We need the front half of a rail-mounted 230 V meter's case, 200,000 a year. Sizes in mm from the rail's face (z=0), rail centre (y=0) and middle (x=0).

- Base: 36×78 at z=25.5, with a lip 33.8×75.8, 3.6 high. Recesses in its sides at y=±14: 10.4 wide, from the seam back to z=15.3, floors at x=±16.9. A catch in each: 4 wide, 0.7 proud of the floor, flat underside at z=17.5.
- Terminal screws at (±10.5, ±31.8): heads 7.6 across, rims at z=31.7. Loosening must push them against a stop. Drivers: size 2 cross, 5.5 blade. No finger contact.
- Copper tongues, 6.8 wide, front faces at z=15.5, must stay in their slots at y=±26.2.
- Plugged display board, 30.8×40, front at z=49.5, must not work loose.
- Display: 27×17 visible, centred at y=6.3. LED: 3 across at (-2.7, -12.9).
- Clear window 30.4×38.6×1.5, with 0.5 film on it.
- Box opening 46 high; its plate starts at z=42.

Warm air, 55 °C; 50 N down on the front edge.

The cover insulates mains parts in warm air, so it is flame-retardant polycarbonate. Injection moulding forms the wells, ribs and snaps in one piece.

The nose is 45.0 high at the shoulder, 0.5 clear of the box opening at each edge. The shoulder lies at z = 37 and the rims of the wells at 38, behind the box's plate.

Each well is 7.5 wide, too narrow for a finger, and steps down to a neck of 6.7. The 7.6 head is trapped behind it, so a loosening screw pushes against the step.

Long fingers end 0.2 in front of the copper tongues and shut them in their slots. Four ribs end 0.1 in front of the display board and keep it plugged in.

The window rests on a ledge 1.2 thick inside a bevelled frame. At the seam a 1 mm skin laps the base's lip. Four tabs, 10 long, snap over the catches with a bend of about 0.6, a strain near 1.3 %.

CAD program (CadQuery, mm):

```python
"""Cover."""

import cadquery as cq

WIDTH, HEIGHT, NOSE_HEIGHT = 36, 78, 45.2  # at the seam
SEAM = 25.5
SHOULDER = 37
NOSE = 60
EDGE_R, FRONT_EDGE, DRAFT = 1.6, 1, 0.5
WALL, SKIN, LIP, PLAY = 2, 1, 3.6, 0.1  # stepped seam: the cover's skin laps the base's lip for 5.6 of creepage
LOW_RIB = 1.2
INSIDE_R = 0.5
LATCH_Y, LATCH_W, LATCH_L = 14, 10, 10  # four snap tabs
CATCH_W = 4
CATCH_Z = 17.5
EYE_L = 3.6
RUN = 0.2
POLE_X, SCREW_Y = 10.5, 31.8
RIM_D, RIM_H, RIM_R, BRIDGE_W = 10, 1, 0.3, 2
WELL_D, WELL_DEPTH, NECK_D, NOTCH_D, NOTCH_DEPTH = 7.5, 4.2, 6.8, 1.2, 2.5
SCREW_L = 13
HEAD_D = 7.6
HEAD_RIM = 3.2
POCKET_Y, FINGER_T, TIE_W = 26.2, 1.5, 5.5  # the base's wall with the tongues' slots, the finger in its slot, the wells' ties
BAR_Z = 13
BAR_T = 2.5
TONGUE_W = 6.8
BEZEL_W, BEZEL_H, BEZEL_DEPTH = 32.4, 40.6, 1.5
PLATE_W = 30.4
PLATE_H = 38.6
FILM = 0.5
VIEW_W, VIEW_H, VIEW_Y = 27.2, 17.4, 6.3
WINDOW_T, LEDGE_T = 1.5, 1.2  # the window, and the floor of the bezel that it is welded to
LED_AT = (-2.7, -12.9)
BOARD_T = 1.6
MAIN_Z = 24.8
STACK = 21.5
DISPLAY_H = 40
STEADY_X = 12.5
LED_D = 3
LIP_TOP = SEAM + LIP
HEAD_Z = BAR_Z + BAR_T + SCREW_L
HEAD_SEAT = HEAD_Z + HEAD_RIM + 0.5
DISPLAY_Z = MAIN_Z + BOARD_T + STACK
WINDOW_Z = NOSE - BEZEL_DEPTH - FILM - WINDOW_T
SIDES = (-1, 1)
TERMINALS = [(sx * POLE_X, sy * SCREW_Y) for sy in (1, -1) for sx in SIDES]


def level(z):
    return cq.Workplane("XY", origin=(0, 0, z))


def block(width, height, radius, top):
    """A rounded block from the seam up to z = top, narrowing on the way."""
    outline = cq.Sketch().rect(width, height).vertices().fillet(radius)
    return level(SEAM).placeSketch(outline).extrude(top - SEAM, taper=DRAFT)


def sink(sketch, start, end):
    """Extrudes the sketch (symmetric in y) at z = start back to z = end, narrowing on the way."""
    plane = cq.Plane(origin=(0, 0, start), xDir=(1, 0, 0), normal=(0, 0, -1))
    return cq.Workplane(plane).placeSketch(sketch).extrude(start - end, taper=DRAFT)


ceiling, nose_ceiling = SHOULDER - WALL, WINDOW_Z - LEDGE_T

cover = block(WIDTH, HEIGHT, EDGE_R, SHOULDER).faces(">Z").edges().chamfer(FRONT_EDGE)
cover = cover.union(block(WIDTH, NOSE_HEIGHT, EDGE_R, NOSE).faces(">Z").edges().chamfer(FRONT_EDGE))
for height, front in ((HEIGHT, ceiling), (NOSE_HEIGHT, nose_ceiling)):
    room = block(WIDTH - 2 * WALL, height - 2 * WALL, WALL / 2, front)
    cover = cover.cut(room.faces(">Z").edges().fillet(INSIDE_R))

# rebate for the base's lip
cover = cover.cut(block(WIDTH - 2 * SKIN, HEIGHT - 2 * SKIN, EDGE_R - SKIN, LIP_TOP + RUN))

# rims of the wells, joined in pairs
rims = (
    cq.Sketch()
    .push(TERMINALS)
    .circle(RIM_D / 2)
    .reset()
    .push([(0, sy * SCREW_Y) for sy in SIDES])
    .rect(2 * POLE_X, BRIDGE_W)
    .reset()
    .clean()
)
cover = cover.union(
    level(SHOULDER).placeSketch(rims).extrude(RIM_H).faces(">Z").edges().fillet(RIM_R)
)

# the wells go on inside, tied to the walls
wells = (
    cq.Sketch()
    .push(TERMINALS)
    .circle(RIM_D / 2)
    .rect(TIE_W, RIM_D + 1)
    .reset()
    .rarray(2 * POLE_X + TIE_W, 2 * SCREW_Y, 2, 2)
    .rect(TIE_W, TIE_W)
    .reset()
    .clean()
)
cover = cover.union(sink(wells, ceiling, LIP_TOP + 0.7))

# fingers that shut the tongues in their slots
fingers = cq.Sketch().rarray(2 * POLE_X, 2 * POCKET_Y, 2, 2).rect(TONGUE_W, FINGER_T)
cover = cover.union(sink(fingers, ceiling, BAR_Z + BAR_T + RUN))

# ribs that keep the display board in its sockets
ribs = cq.Sketch().rarray(2 * STEADY_X, DISPLAY_H, 2, 2).rect(LOW_RIB, 3)
cover = cover.union(sink(ribs, nose_ceiling, DISPLAY_Z + BOARD_T + PLAY))

# well and neck
for diameter, bottom in ((WELL_D, SHOULDER + RIM_H - WELL_DEPTH), (NECK_D, HEAD_SEAT)):
    bores = cq.Sketch().push(TERMINALS).circle(diameter / 2)
    cover = cover.cut(sink(bores, SHOULDER + RIM_H, bottom))

# the screw's head is trapped behind the neck
cover = cover.cut(
    level(HEAD_Z).pushPoints(TERMINALS).circle(HEAD_D / 2 + RUN).extrude(HEAD_SEAT - HEAD_Z)
)

# notch in each well
cover = cover.cut(
    level(SHOULDER + RIM_H)
    .pushPoints([(x, y - WELL_D / 2) for x, y in TERMINALS])
    .circle(NOTCH_D / 2)
    .extrude(-NOTCH_DEPTH)
)

# bezel
cover = cover.cut(
    level(NOSE)
    .rect(BEZEL_W, BEZEL_H)
    .workplane(offset=-BEZEL_DEPTH)
    .rect(PLATE_W + 2 * RUN, PLATE_H + 2 * RUN)
    .loft()
)
cover = cover.cut(
    level(WINDOW_Z).rect(PLATE_W + 2 * RUN, PLATE_H + 2 * RUN).extrude(WINDOW_T + FILM)
)
cover = cover.cut(
    level(WINDOW_Z).center(0, VIEW_Y).rect(VIEW_W + 0.8, VIEW_H + 0.8).extrude(-WALL)
)
cover = cover.cut(level(WINDOW_Z).center(*LED_AT).circle(LED_D / 2 + RUN).extrude(-WALL))

# snap tabs
tabs = cq.Sketch().rarray(WIDTH - SKIN, 2 * LATCH_Y, 2, 2).rect(SKIN, LATCH_W)
cover = cover.union(sink(tabs, SEAM, SEAM - LATCH_L))
cover = cover.cut(
    level(CATCH_Z - RUN)
    .pushPoints([(0, sy * LATCH_Y) for sy in SIDES])
    .rect(WIDTH, CATCH_W + 2 * RUN)
    .extrude(EYE_L)
)

result = cover
```
